On the front of a swing actuator's turning disc, two of these mark and help clamp the ends of the stroke. Heights are from the disc's front face, radii from the shaft.
- An M6 screw at 29.3 mm radius passes through a curved slot into a threaded jaw behind the disc, and pulls with about 7.5 kN.
- The jaw's two pegs, 6.2 x 3.4 mm, stand 1.5 mm out of the slot, 15.5° either side of the screw. The part must turn with them.
- A scale ring of 41.8 mm radius ends 0.4 mm below the face. The cap leaves a gap up to 4 mm high above it, and inside the cap there is room to 39.5 mm radius.
- Outside the ring the part must show its position on the scale and trip an inductive switch. Keep within 52 mm radius.
- 40,000 a year, one version for both ends.

An inductive switch needs metal, and the clamp needs a hard, flat face, so the cam is pressed and sintered steel, nickel plated. All its levels lie in one pressing direction.

Inside the cap is a clamp block 6.5 mm high, from 20 to 38.8 mm radius. It is countersunk for the M6 head, which leaves about 3 mm of full metal under the cone. Two sockets, 2.1 mm deep, take the jaw's pegs. They are deeper than the pegs stand out, so the screw squeezes the disc and not the pegs.

An arm 3.3 mm thick passes through the gap under the cap. Outside, the nose hangs down over the scale from 42.5 mm radius, 0.7 mm clear of the ring. It is 12.3 mm high and reaches 50.8 mm, which gives the switch a solid target and the user a pointer.

The shape is symmetrical about the screw, so one tool serves both ends.

The part in CadQuery (millimetres):

```python
"""Cam.

z runs forward along the shaft's axis, and the screw is at +x. The disc's front face,
from which the brief measures heights, is at z = 39.
"""

import math
import cadquery as cq

SCREW_CLEAR = 6.6
DISC_Z = 35
DISC_T = 4
DISC_TOP = DISC_Z + DISC_T
CLAMP_R = 29.3
CLAMP_HEAD = 13.44
SLOT_W, PEG_T, PEG_IN, PEG_ANGLE, PEG_PLAY = 6.6, 3.4, 1.5, 15.5, 0.2
NOSE_IN, NOSE_SIDE, NOSE_R, NOSE_ANGLE, NOSE_TIP = 42.5, 45, 50.8, 20.5, 10
NOSE_BACK, NOSE_FRONT, NOSE_EDGE, NOSE_LAND = 30, 42.3, 0.7, 0.2  # the chamfer ends in a land
BLOCK_IN, BLOCK_OUT, BLOCK_TOP, BLOCK_ANGLE = 20, 38.8, 45.5, 26  # clamp block under the cap


def polar(radius, angle):
    return radius * math.cos(math.radians(angle)), radius * math.sin(math.radians(angle))


def sector(inner, outer, half_angle, bottom, top):
    return (
        cq.Workplane("XY", origin=(0, 0, bottom))
        .moveTo(*polar(inner, -half_angle))
        .threePointArc((inner, 0), polar(inner, half_angle))
        .lineTo(*polar(outer, half_angle))
        .threePointArc((outer, 0), polar(outer, -half_angle))
        .close()
        .extrude(top - bottom)
        .edges("|Z")
        .fillet(1)
    )


def pegs(grow, depth):
    return (
        cq.Workplane("XY", origin=(0, 0, DISC_TOP))
        .polarArray(CLAMP_R, -PEG_ANGLE, 2 * PEG_ANGLE, 2)
        .rect(SLOT_W + 2 * (grow - PEG_PLAY), PEG_T + 2 * grow)
        .extrude(depth)
        .edges("|Z")
        .fillet(1 + grow)
    )


def nose(top):
    return (
        cq.Workplane("XY", origin=(0, 0, NOSE_BACK))
        .moveTo(*polar(NOSE_R, -NOSE_TIP))
        .lineTo(*polar(NOSE_SIDE, -NOSE_ANGLE))
        .lineTo(*polar(CLAMP_R, -NOSE_ANGLE))
        .lineTo(*polar(CLAMP_R, NOSE_ANGLE))
        .lineTo(*polar(NOSE_SIDE, NOSE_ANGLE))
        .lineTo(*polar(NOSE_R, NOSE_TIP))
        .threePointArc((NOSE_R, 0), polar(NOSE_R, -NOSE_TIP))
        .close()
        .extrude(top - NOSE_BACK)
        .edges("|Z")
        .edges("not <X")
        .fillet(1.5)
    )


cam = nose(NOSE_FRONT).faces(">Z").edges().chamfer(NOSE_EDGE + NOSE_LAND)
cam = cam.union(nose(NOSE_FRONT - NOSE_EDGE))
cam = cam.cut(cq.Workplane("XY").circle(NOSE_IN).extrude(DISC_TOP))  # the nose hangs over the scale
cam = cam.union(sector(BLOCK_IN, BLOCK_OUT, BLOCK_ANGLE, DISC_TOP, BLOCK_TOP))
cam = cam.cut(pegs(PEG_PLAY, PEG_IN + 0.6))
cam = (
    cam.faces(">Z")
    .workplane(origin=(CLAMP_R, 0, BLOCK_TOP))
    .cskHole(SCREW_CLEAR, CLAMP_HEAD, 90)
)

result = cam
```
